- Job: carries the front foot of a free-standing painting robot and keeps it from falling forward.
- Datum: the front face of the robot's cross beam, which is 80 mm high with its top 130 mm above the floor. The leg butts against this face, with its top flush.
- Corner brackets hold it on both sides, with M6 screws 22 mm from the datum, 15 mm above and below the leg's middle.
- A mast gusset lies on top, with M6 screws 12 and 65 mm from the datum, 15 mm either side of the middle.
- A foot bracket closes the outer end with four M8 screws on a 30 mm square. The foot stands 470 mm from the datum and 30 mm inside the leg's end.
- Worst load: the whole robot, 265 N, on this foot.
- Carried by hand, so light. Wet floors, paint.
- 20 a year.

The leg is a cantilever with 265 N at 470 mm, or 125 N m at the beam. Every neighbour screws on at 15 mm from the middle, which suits a slotted profile of 2 × 2 cells of 30 mm. So I saw it from 60 × 60 aluminium profile; the slots take the side and top screws wherever they fall, without a drilled hole.

Counting only the top and bottom skins, 43 mm of 1.6 mm wall each, the section modulus is about 3,900 mm³. The stress is 125,000 / 3,900 = 32 MPa, and the foot gives about 1 mm. That is ample for 6063-T6.

The foot's place plus 30 mm sets the length at 500. The four core holes at the outer end already lie on the 30 mm square, so they are tapped M8, 20 deep. The inner end stays as sawn.

CAD program (CadQuery, mm):

```python
"""Front leg, drawn standing on end: z = 0 is the sawn end that butts against the cross beam, and the tapped end for the foot bracket is uppermost."""

import cadquery as cq

# 30 mm series, two cells by two
CELL, SLOT, BEVEL, LIP, ROOM, DEPTH = 30, 8.2, 0.5, 2.1, 8.25, 9.5
WALL, WEB, CORE, CORNER = 1.6, 1.3, 6.8, 2
CORE_THREAD, CORE_DEPTH = 8, 20  # end screws
FRONT_LEG = 500

h, floor = CELL / 2, CELL / 2 - DEPTH
side = h - ROOM - WEB
void = h - ROOM - 2 * WALL

slot = [
    (SLOT / 2 + BEVEL, h),
    (SLOT / 2, h - BEVEL),
    (SLOT / 2, h - LIP),
    (ROOM, h - LIP),
    (ROOM, ROOM + WEB),
    (floor - WEB, floor),
]
hollow = [
    (side, h - WALL),
    (side, ROOM),
    (DEPTH, floor - WEB),
    (DEPTH, WEB - floor),
    (side, -ROOM),
    (side, WALL - h),
]


def groove(half):
    """A bar whose outline is the given half and its mirror image about the y axis."""
    outline = half[::-1] + [(-x, y) for x, y in half]
    return cq.Workplane("XY").polyline(outline).close().extrude(FRONT_LEG)


t_slot = groove(slot)
between = groove(hollow).translate((0, h, 0))
corner = (
    cq.Workplane("XY")
    .center(2 * h - WALL - void / 2, 2 * h - WALL - void / 2)
    .rect(void, void)
    .extrude(FRONT_LEG)
    .edges("|Z")
    .fillet(CORNER / 2)
)

bar = (
    cq.Workplane("XY")
    .rect(2 * CELL, 2 * CELL)
    .extrude(FRONT_LEG)
    .edges("|Z")
    .fillet(CORNER)
)

# T-slots, hollows between the cells and hollows in the corners, side by side
for turn in (0, 90, 180, 270):
    for tool in (t_slot.translate((-h, h, 0)), t_slot.translate((h, h, 0)), between, corner):
        bar = bar.cut(tool.rotate((0, 0, 0), (0, 0, 1), turn))

bar = bar.cut(cq.Workplane("XY").rect(2 * DEPTH, 2 * DEPTH).extrude(FRONT_LEG))

# core holes, tapped at the upper end
bar = bar.cut(
    cq.Workplane("XY").rarray(CELL, CELL, 2, 2).circle(CORE / 2).extrude(FRONT_LEG)
)
bar = bar.cut(
    cq.Workplane("XY")
    .workplane(offset=FRONT_LEG)
    .rarray(CELL, CELL, 2, 2)
    .circle(CORE_THREAD / 2)
    .extrude(-CORE_DEPTH)
)

result = bar
```
